- One side wall of a gripping lever. A mirrored wall stands 53 mm away, inside to inside.
- Datum is the pivot, where a 30 mm round boss passes through the wall.
- A hydraulic cylinder pushes on a 16 mm pin, 108 mm in front of the pivot and 165 mm above it. It gives 3.2 kN, shared by both walls, on a line 193 mm from the pivot.
- The jaw is bolted to a 12.7 mm vertical plate, 105 mm high, which the walls must meet 34 mm behind the pivot. The plate's middle is 34 mm below the pivot.
- A fixed arm 50 mm wide lies between the walls. Outward there is room for 30 mm, but for only 13 mm from 177 mm above the pivot upward, where a rail passes.
- Levers get knocked sideways on site.
- 900 a year; wet sand and dust.

Half of the cylinder's moment, 1.6 kN x 193 mm = 308 Nm, bends this wall most at the pivot. There it is 66 mm wide, less the boss's 30.2 mm hole. In 4.76 mm S355 plate that gives about 110 MPa, before the welded boss adds anything.

The outline follows the force: a rounded head round the cylinder's pin, a slanting arm down to the pivot, and a straight rear edge, 94 mm long, for the weld to the jaw's plate.

A thin plate is weak against side knocks. So 150 mm of the front edge is folded outward into a flange that stands 20 mm proud. It points outward because the fixed arm fills the space between the walls. It ends before the pivot, which leaves that area flat.

The blank is laser cut and folded. The 16 mm pin hole is reamed in line with its partner after welding, so that the pin runs true.

The model, in FreeCAD:

```python
"""Near cheek. Origin at the pivot on the inner face; the flange stands outward."""

from math import atan2, degrees, sin, tan

import FreeCAD as App
import Part
from FreeCAD import Vector

T5 = 4.76
PIN = 16
LEVER_PIN = (-108, 165)
CHEEK_BACK = 34  # from the pivot to the clamp plate
CHEEK_FRONT = ((-134, 146), (18, -80))  # the flanged edge
CHEEK_SHOULDER, CHEEK_KNEE = (-80, 189), (CHEEK_BACK, 14)
FLANGE_SPAN, FLANGE_HEIGHT, FLANGE_RADIUS, FLANGE_LEAD = (8, 158), 20, 7, 2
LEVER_BOSS = (30, 16)


def heading(start, end):
    return degrees(atan2(end[1] - start[1], end[0] - start[0]))


def outline(*corners):
    """A plate's outline through (x, y) or (x, y, corner radius)."""
    points = [Vector(c[0], c[1], 0) for c in corners]
    arcs, joints = [], []
    for i, (x, y, *radius) in enumerate(corners):
        point = points[i]
        if radius:
            before = (points[i - 1] - point).normalize()
            after = (points[(i + 1) % len(points)] - point).normalize()
            half = before.getAngle(after) / 2
            inward = (before + after).normalize()
            reach = radius[0] / tan(half)
            first, last = point + before * reach, point + after * reach
            middle = point + inward * (radius[0] / sin(half) - radius[0])
            arcs.append(Part.Arc(first, middle, last).toShape())
            joints.append((first, last))
        else:
            arcs.append(None)
            joints.append((point, point))
    edges = []
    for i, arc in enumerate(arcs):
        edges.append(Part.LineSegment(joints[i - 1][1], joints[i][0]).toShape())
        if arc:
            edges.append(arc)
    return Part.Face(Part.Wire(edges))


def pierce(plate, diameter, *centres):
    """Cuts round holes through the plate."""
    for x, y in centres:
        plate = plate.cut(Part.makeCylinder(diameter / 2, T5 + 2, Vector(x, y, -1)))
    return plate


FLANGE_PLACE = App.Placement(Vector(*CHEEK_FRONT[0], 0), App.Rotation(Vector(0, 0, 1), heading(*CHEEK_FRONT)))  # x down the flanged edge, y into the cheek

r, (start, end) = FLANGE_RADIUS, FLANGE_SPAN
top, wall = T5 + FLANGE_HEIGHT, -r - FLANGE_LEAD

cheek = outline(CHEEK_FRONT[0], (*CHEEK_FRONT[1], 5), (CHEEK_BACK, CHEEK_FRONT[1][1]), CHEEK_KNEE, (*CHEEK_SHOULDER, 20), (CHEEK_FRONT[0][0], CHEEK_SHOULDER[1], 22)).extrude(Vector(0, 0, T5))
cheek = pierce(cheek, LEVER_BOSS[0] + 0.2, (0, 0))
cheek = pierce(cheek, PIN, LEVER_PIN)

flange = outline((0, 0), (0, T5), (wall, T5, r), (wall, top), (wall - T5, top), (wall - T5, 0, r + T5)).extrude(Vector(0, 0, end - start))
upright = App.Placement(Vector(start, 0, 0), App.Rotation(Vector(1, 1, 1), 120))  # the profile's x to y, y to z
flange = flange.transformed((FLANGE_PLACE * upright).toMatrix())

result = cheek.fuse(flange).removeSplitter()
Part.show(result)
```
